Where a drone's two longerons end, 220 mm ahead of the tail joint, a frame has to hold the body's shape and carry the compass.

In mm, y from the mid-plane and z from the ground, front face at x 1000:
- Skin, inside: half width 131 at x 890 and 115 at x 1060; floor z 142 and 164, roof z 392 and 387.
- Seam strips 30 wide and 1 thick along spine and keel.
- Longeron tabs 4 x 30, centred at y ±96, z 240.
- Two pusher-motor leads, 5 across, at y 103 and 109, z 268, on the right only.
- Compass, 30 x 20 x 12, on two M3 screws 22 apart. It must stay well away from those leads.
- Signal leads for the tail, and a hand during service, pass through the middle.
- 120 a year; -20 to 45 °C.

A frame that only keeps a skin in shape can be a ring. I cut it by laser from 4 mm plywood, which bonds well to the longerons and needs no tool.

The middle is open, 160 x 180 mm with 60 mm corners, so leads and a hand pass. The ring stays about 25 mm deep at floor and roof and about 40 mm at the sides, where the longerons' slots need it.

The pusher's leads get a window of 14 x 22 mm on the right, and the left side stays whole. The compass goes at the crown, at z = 374 on the mid-plane. That is about 150 mm from the leads at this frame. Notches at spine and keel locate the seam strips.

The part in CadQuery (millimetres):

```python
"""Aft bulkhead, drawn lying flat: x here is the drone's y, y is its z, and z runs aft from the front face at the drone's x 1000."""

import math
import cadquery as cq

BOND = 0.15
STRIP_W = 30
STRIP_T = 1
STRIP_GLUE = 0.2
STRIP_UNDER = STRIP_GLUE + STRIP_T + BOND  # what lies under a strip, from the skin
PLY = 4
SLOT_PLAY = 0.2  # round tabs in their slots
NOSE_Z = 204
PITOT_D = 10
COLLAR_R = PITOT_D / 2 + BOND
HULL_ROWS = [
    *((x, COLLAR_R, NOSE_Z - COLLAR_R, NOSE_Z + COLLAR_R, 2, 2) for x in (0, 6)), (10, 9, 195, 213, 2, 2), (15, 19, 186, 226, 2, 2), (28, 35, 173, 248, 2, 2), (65, 60, 157, 286, 2.1, 2.2),
    (125, 85, 144, 323, 2.1, 2.3), (200, 105, 137, 351, 2.2, 2.4), (300, 123, 133, 374, 2.2, 2.4), (420, 134, 131, 387, 2.2, 2.4),
    (560, 138, 131, 393, 2.2, 2.4), (720, 138, 132, 394, 2.2, 2.4), (890, 131, 142, 392, 2.2, 2.4), (1060, 115, 164, 387, 2.2, 2.3),
    (1220, 96, 195, 380, 2.2, 2.2), (1440, 67, 245, 368, 2.1, 2.1), (1600, 47, 267, 355, 2, 2), (1690, 37, 273, 347, 2, 2),
    (1735, 34, 275, 343, 2, 2), (1790, 34, 275, 343, 2, 2)]
AFT_FRAME_X = 1000
LONGERON_Y = 94
TAB = 30
END_TAB_Z = 240
DUCT_Y = 106
DUCT_Z = 274
DUCT_SIZE = (14, 22)
SENSOR_PITCH = 22
COMPASS_Z = 374
FAR = 4000


def sin(degrees):
    return math.sin(math.radians(degrees))


def cos(degrees):
    return math.cos(math.radians(degrees))


class Hull:
    """A smooth body along x through rows (x, half width, bottom, top, fullness above, fullness below), widest at mid."""
    ROUND = 32  # points round a section

    def __init__(self, rows):
        self.rows = rows
        steps = [math.hypot(b[0] - a[0], b[1] - a[1]) for a, b in zip(rows, rows[1:])]
        self.run = [sum(steps[:k]) for k in range(len(rows))]
        rates = [[(v - u) / h for u, v in zip(a, b)] for a, b, h in zip(rows, rows[1:], steps)]
        inner = [[math.copysign(min(abs((p * k + q * h) / (h + k)), 3 * abs(p), 3 * abs(q)), p) if p * q > 0 else 0 for p, q in zip(a, b)]
                 for a, b, h, k in zip(rates, rates[1:], steps, steps[1:])]
        self.slopes = [rates[0], *inner, rates[-1]]

    def row(self, s):
        k = min(max(sum(r <= s for r in self.run) - 1, 0), len(self.rows) - 2)
        h = self.run[k + 1] - self.run[k]
        t = (s - self.run[k]) / h
        return [(1 + 2 * t) * (1 - t) ** 2 * a + t * (1 - t) ** 2 * h * p + t * t * (3 - 2 * t) * b + t * t * (t - 1) * h * q
                for a, b, p, q in zip(self.rows[k], self.rows[k + 1], self.slopes[k], self.slopes[k + 1])]

    def station(self, x):
        """How far along the outline x lies."""
        low, high = 0, self.run[-1]
        while high - low > 1e-6:
            low, high = ((low + high) / 2, high) if self.row((low + high) / 2)[0] < x else (low, (low + high) / 2)
        return low

    def point(self, s, angle):
        x, half, z0, z1, above, below = self.row(s)
        mid = (z0 + z1) / 2
        n, high = (above, z1 - mid) if sin(angle) > 0 else (below, mid - z0)
        r = (abs(cos(angle)) ** n + abs(sin(angle)) ** n) ** (-1 / n)
        return cq.Vector(x, half * r * cos(angle), mid + high * r * sin(angle))

    def normal(self, s, angle):
        return (self.point(s, angle + 0.1) - self.point(s, angle - 0.1)).cross(self.point(s + 0.1, angle) - self.point(s - 0.1, angle)).normalized()

    def ring(self, s, out=0.0):
        angles = [360 * k / self.ROUND for k in range(self.ROUND)]
        return [self.point(s, a) + self.normal(s, a) * out for a in angles]

    def frame(self, x, thick, glue=BOND):
        """The outline, in y and z, of a bulkhead from x to x + thick."""
        rings = [self.ring(self.station(v), -glue) for v in (x, x + thick)]
        mid = rings[0][0].z
        points = [min(pair, key=lambda p: math.hypot(p.y, p.z - mid)) for pair in zip(*rings)]
        edge = cq.Edge.makeSpline([cq.Vector(p.y, p.z, 0) for p in points], periodic=True,
                                  parameters=list(range(len(points) + 1)), scale=False)
        return cq.Wire.assembleEdges([edge])


HULL = Hull(HULL_ROWS)


def window(y, z, w, h, r):
    """What a window with round corners takes out of the ply."""
    return cq.Workplane("XY").center(y, z).rect(w, h).extrude(PLY).edges("|Z").fillet(r)


def pair(y, z):
    return [(-y, z), (y, z)]


LONGERON_MID = LONGERON_Y + PLY / 2


def bulkhead(x, thick):
    """A frame's outline, with a notch at spine and keel that locates the seam's strip."""
    return (
        cq.Sketch()
        .face(HULL.frame(x, thick))
        .rect(STRIP_W + SLOT_PLAY, FAR + SLOT_PLAY, mode="s")
        .clean()
        .face(HULL.frame(x, thick, STRIP_UNDER))
        .clean()
    )


result = (
    cq.Workplane("XY")
    .placeSketch(bulkhead(AFT_FRAME_X, PLY))
    .extrude(PLY)
    .cut(window(DUCT_Y, DUCT_Z, *DUCT_SIZE, 3))
    .pushPoints(pair(SENSOR_PITCH / 2, COMPASS_Z))
    .circle(3.4 / 2)
    .cutThruAll()
    .pushPoints(pair(LONGERON_MID, END_TAB_Z))
    .rect(PLY + SLOT_PLAY, TAB + SLOT_PLAY)
    .cutThruAll()
    .cut(window(0, 272, 160, 180, 60))
)
```
